- Job: stop a fixed wheel axle from turning or creeping out of a rail carriage.
- Axle: 40 mm diameter, hardened skin, soft core that can be tapped. Its end is flush with the carriage's outer wall.
- Wall: 12 mm steel, with a 40.5 mm hole for the axle.
- Room: on one side, along the wall, a cover's edge lies 77 mm from the axle's centre. Above every second axle, an arm of 6 mm thick tube is welded to the wall, with its underside 30 mm above the axle's centre.
- Load: the wheel carries 12 kN. If a bearing seizes, its ring drags the axle round with 12 kN × 0.15 × 20 mm = 36 Nm. Side thrust from the wheel goes straight into the walls, not through this part.
- It must come off from outside, to change a wheel.
- Metal dust and some spatter.
- Needed: 240 a year.

One flat plate can hold the axle both ways if it is screwed to the axle as well as to the wall. Two M8 screws go into the axle's end, 20 mm apart, and two into the wall, 90 mm apart. At 36 Nm the axle screws carry 1.8 kN each and the wall screws 0.4 kN. In 6 mm plate the inner holes then bear with 1,800 / (8 × 6) = 38 MPa.

The outline is a slot shape, 130 x 44 mm. It covers the axle hole, leaves 20 mm from the outer holes' centres to the ends, and stays 12 mm off the neighbouring cover. All four holes are 9 mm, which takes up the difference between a drilled wall and a tapped axle.

The welded arm sets the width, as its fillet weld needs about 6 mm below it. A plate 56 mm wide would have its upper edge 28 mm above the axle's centre, which leaves 2 mm, and would ride on the weld. At 44 mm the plate leaves 8 mm and still laps the axle hole by 1.75 mm above and below.

S235, laser-cut flat and zinc-plated.

The part in OpenSCAD (millimetres):

```openscad
// Keeper plate.

$fn = 96;

keeper_t = 6;
keeper_l = 130;
keeper_w = 44;  // clears the weld under the arm
keeper_screws = [-45, 45];
axle_screws = [-10, 10];
screw_d = 9;

module slot_overall(length, width) {
    hull()
        for (side = [-1, 1])
            translate([side * (length - width) / 2, 0])
                circle(d = width);
}

module keeper() {
    rotate([90, 0, 90])
        linear_extrude(keeper_t)
            difference() {
                slot_overall(keeper_l, keeper_w);
                for (y = concat(keeper_screws, axle_screws))
                    translate([y, 0])
                        circle(d = screw_d);
            }
}

keeper();
```
